Housing of a balancer's hand-guided control head. Datum: swivel axis; u lengthwise, v across, z up.

- Top plate at z −3.5: M4 at u ±21, v ±52. Four M6 screws on a 50 mm circle, at 45° to u, clamp the roof between it and a load cell, 64 × 25 mm. They carry 1.25 kN. The cell's M12 nut, on the axis, stands up into the roof and is tightened from above.
- End frames slip over both ends: room 122 × 124 mm at u ±34, down to z −127, narrowing by 0.6° a side towards the ends. They stop at u ±71 above z −72 and ±52 below −92. M4 at v ±50, z −15 and −115.
- Circuit board, 90 × 1.6 mm, at z −120, slides in from an end.
- Below: 30 mm grip neck on the axis; sensor M8 at u −26; collar screws M3 at (10, ±24).
- On the −v side: 24 mm socket at z −45, its M3 screws 21 mm above and below; 8 mm button at z −90.
- On top: cable socket, M3 at (−40, −43) and (−40, 37); its leads pass down at (−40, −6.5).
- Splashes; 500 a year.

The board slides in lengthwise and the frames screw on at the ends, so a tube of constant section suits: extruded 6063-T6, sawn, drilled and anodised. Rails for the board and bosses for the end screws come free with the section.

It measures 121 × 123 mm outside. In a room of 122 × 124 mm that leaves 0.5 mm a side at the widest, but the frames' draft takes 37 × tan 0.6° = 0.4 mm of that by u ±71. The 0.1 mm left there is too little, since an extrusion this wide can be half a millimetre oversize, or 0.25 mm a side, and the frames would then not go on. The tube can't shrink all round, because the top plate fixes its upper face at z −3.5. So the frames' designer is asked for 0.4 mm more room on every side, 122.8 × 124.8 mm at u ±34 with the same draft; their 3 mm walls can spare it. That will leave 0.5 mm a side at u ±71, and still 0.25 mm round an oversize tube, but it must be done before the frames are made. Walls are 3 mm. The roof is 5 mm, because the four M6 screws clamp it between top plate and load cell. It is only squeezed there; the payload stays in the screws.

The rails leave a slot 2.2 mm high for the 1.6 mm board. The corner bosses take M4 threads 14 mm deep, and the upper two also take the top plate's screws.

Sawn 142 mm long, the ends are then milled back 19 mm below the crank to meet the frames. The hole round the grip's neck is 32 mm: 1 mm of clearance each side, so nothing drags on the grip. It faces down, but it is not sealed.

CAD program (FreeCAD, mm):

```python
"""Head shell."""

import math
import FreeCAD as App
import Part
from FreeCAD import Vector

X, Y, Z = Vector(1, 0, 0), Vector(0, 1, 0), Vector(0, 0, 1)
DOWN = Vector(0, 0, -1)
PITCH = {3: 0.5, 4: 0.7, 5: 0.8, 6: 1, 8: 1.25, 10: 1.5, 12: 1.75, 16: 1.5}
CLEAR = {3: 3.4, 4: 4.5, 5: 5.5, 6: 6.6, 8: 9, 10: 11, 12: 13}


def polar(radius, angle, about=(0, 0)):
    return (about[0] + radius * math.cos(math.radians(angle)), about[1] + radius * math.sin(math.radians(angle)))


def bolt_circle(diameter, count, first, about=(0, 0)):
    return [polar(diameter / 2, first + k * 360 / count, about) for k in range(count)]


BOARD_T = 1.6
HEAD_W = 64
HEAD_H = 130
HEAD_R = 7
CRANK, CRANK_ZS, CRANK_R = 19, (-72, -92), 6
SHELL_L, SHELL_IN, SHELL_T, ROOF_T, PORT_V, PORT_IN, HEAD_PORT = 142, 3.5, 3, 5, 50, 15, 9
HEAD_SCREWS = [(s * PORT_V, z, u) for z, u in ((-PORT_IN, 0), (PORT_IN - HEAD_H, -CRANK)) for s in (-1, 1)]
SHELL_TOP, SHELL_LOW, SHELL_W = -SHELL_IN, SHELL_IN - HEAD_H, HEAD_W - SHELL_IN
CAP_Z = -45
CAP_HOLE = 24
CAP_SCREWS = (-21, 21)
RESET_Z = -90
RESET_D = 8
TOP_SCREWS = [(u, v) for u in (-21, 21) for v in (-52, 52)]
SWIVEL_SCREWS = bolt_circle(50, 4, 45)
PLUG_U = -40
PLUG_V = (-37, 24)
PLUG_SCREWS = (-43, 37)
PLUG_WAY = 12
ROOF_HOLE = 27
COLLAR_SCREWS = [(10, v) for v in (-24, 24)]
HAND_U, HAND_SENSOR = -26, (8, 30)  # it looks down beside the grip
HEAD_BOARD = (103, 90)
HEAD_BOARD_Z = -120
NECK_D = 30


def rounded(points, across, up, origin):
    """A polygon through (x, y) or (x, y, corner radius), x running across and y up from the origin."""
    corners = [origin + across * p[0] + up * p[1] for p in points]
    starts, ends, arcs = [], [], []
    for k, p in enumerate(points):
        corner = corners[k]
        radius = p[2] if len(p) > 2 else 0
        if radius > 0:
            into = (corner - corners[k - 1]).normalize()
            out = (corners[(k + 1) % len(corners)] - corner).normalize()
            half = into.getAngle(out) / 2
            start = corner - into * (radius * math.tan(half))
            end = corner + out * (radius * math.tan(half))
            middle = corner + (out - into).normalize() * (radius / math.cos(half) - radius)
            arcs.append(Part.Arc(start, middle, end).toShape())
        else:
            start = end = corner
            arcs.append(None)
        starts.append(start)
        ends.append(end)
    edges = []
    for k, arc in enumerate(arcs):
        edges.append(Part.LineSegment(ends[k - 1], starts[k]).toShape())
        if arc:
            edges.append(arc)
    return Part.Face(Part.Wire(edges))


def pilot(size, depth):
    """How deep a blind thread is drilled."""
    return depth + math.ceil(4 * PITCH[size]) / 2


def drill(shape, places, diameter, depth, way=DOWN):
    return shape.cut([Part.makeCylinder(diameter / 2, depth, Vector(*p), way) for p in places])


def tap(shape, places, size, depth, way=DOWN):
    shape = drill(shape, places, size, depth, way)
    return drill(shape, places, round(size - PITCH[size], 1), pilot(size, depth), way)


def sided(side, points):
    """The points as they are, or for side -1 with their first coordinate mirrored."""
    return [(side * p[0], *p[1:]) for p in points]


SHELL_TAP, TOP_TAP, NECK_HOLE = 14, 8, NECK_D + 2
FLOOR_WAYS = [(NECK_HOLE, [(0, 0)]), (CLEAR[3], COLLAR_SCREWS), (CLEAR[HAND_SENSOR[0]], [(HAND_U, 0)])]


def crank(level):
    """The line of a cranked face, downward: (z, u, corner radius)."""
    return [(CRANK_ZS[0], level, CRANK_R), (CRANK_ZS[1], level - CRANK, CRANK_R)]


def shell_body():
    origin, length = Vector(-SHELL_L / 2, 0, 0), X * SHELL_L
    radius = HEAD_R - SHELL_IN
    outside = [(SHELL_W, SHELL_LOW, radius), (SHELL_W, SHELL_TOP, radius)]
    port_v = PORT_V - HEAD_PORT / 2
    rail_v = (HEAD_BOARD[1] - 3) / 2
    board_z = HEAD_BOARD_Z + BOARD_T / 2
    room = [
        (rail_v, SHELL_LOW + SHELL_T, 0.8),
        (rail_v, board_z + 11 / 2, 0.8),  # rails for the board
        (port_v, board_z + 11 / 2, 0.8),
        (port_v, PORT_IN - HEAD_H + HEAD_PORT / 2, 0.8),
        (SHELL_W - SHELL_T, PORT_IN - HEAD_H + HEAD_PORT / 2, 0.8),
        (SHELL_W - SHELL_T, -PORT_IN - HEAD_PORT / 2, 0.8),
        (port_v, -PORT_IN - HEAD_PORT / 2, 0.8),
        (port_v, SHELL_TOP - ROOF_T, 0.8),
    ]
    body = rounded(outside + sided(-1, outside[::-1]), Y, Z, origin).extrude(length)
    body = body.cut(rounded(room + sided(-1, room[::-1]), Y, Z, origin).extrude(length))
    slot_w, slot_h = HEAD_BOARD[1] + 0.6, BOARD_T + 0.6
    return body.cut(Part.makeBox(SHELL_L, slot_w, slot_h, Vector(-SHELL_L / 2, -slot_w / 2, board_z - slot_h / 2)))


SHELL_END = [(SHELL_L / 2, 0), *[(u, z, r) for z, u, r in crank(SHELL_L / 2)], (SHELL_L / 2 - CRANK, -HEAD_H)]

shell = shell_body()
ends = rounded(SHELL_END + sided(-1, SHELL_END[::-1]), X, Z, Vector(0, -HEAD_W, 0))
shell = shell.common(ends.extrude(Y * (2 * HEAD_W)))
for end in (-1, 1):
    shell = tap(shell, [(end * (SHELL_L / 2 + u), v, z) for v, z, u in HEAD_SCREWS], 4, SHELL_TAP, Vector(-end, 0, 0))
shell = drill(shell, [(*p, SHELL_TOP) for p in SWIVEL_SCREWS], CLEAR[6], ROOF_T)
shell = tap(shell, [(*p, SHELL_TOP) for p in TOP_SCREWS], 4, TOP_TAP)
shell = drill(shell, [(PLUG_U, v, SHELL_TOP) for v in PLUG_SCREWS], 3, ROOF_T)
shell = drill(shell, [(PLUG_U, sum(PLUG_V) / 2, SHELL_TOP)], PLUG_WAY, ROOF_T)
shell = drill(shell, [(0, 0, SHELL_TOP)], ROOF_HOLE, ROOF_T)
for diameter, centres in FLOOR_WAYS:
    shell = drill(shell, [(*p, SHELL_LOW + SHELL_T) for p in centres], diameter, SHELL_T)
shell = drill(shell, [(0, -SHELL_W, CAP_Z)], CAP_HOLE, SHELL_T, Y)
shell = drill(shell, [(0, -SHELL_W, CAP_Z + z) for z in CAP_SCREWS], CLEAR[3], SHELL_T, Y)
shell = drill(shell, [(0, -SHELL_W, RESET_Z)], RESET_D, SHELL_T, Y)

result = shell.removeSplitter()
Part.show(result)
```
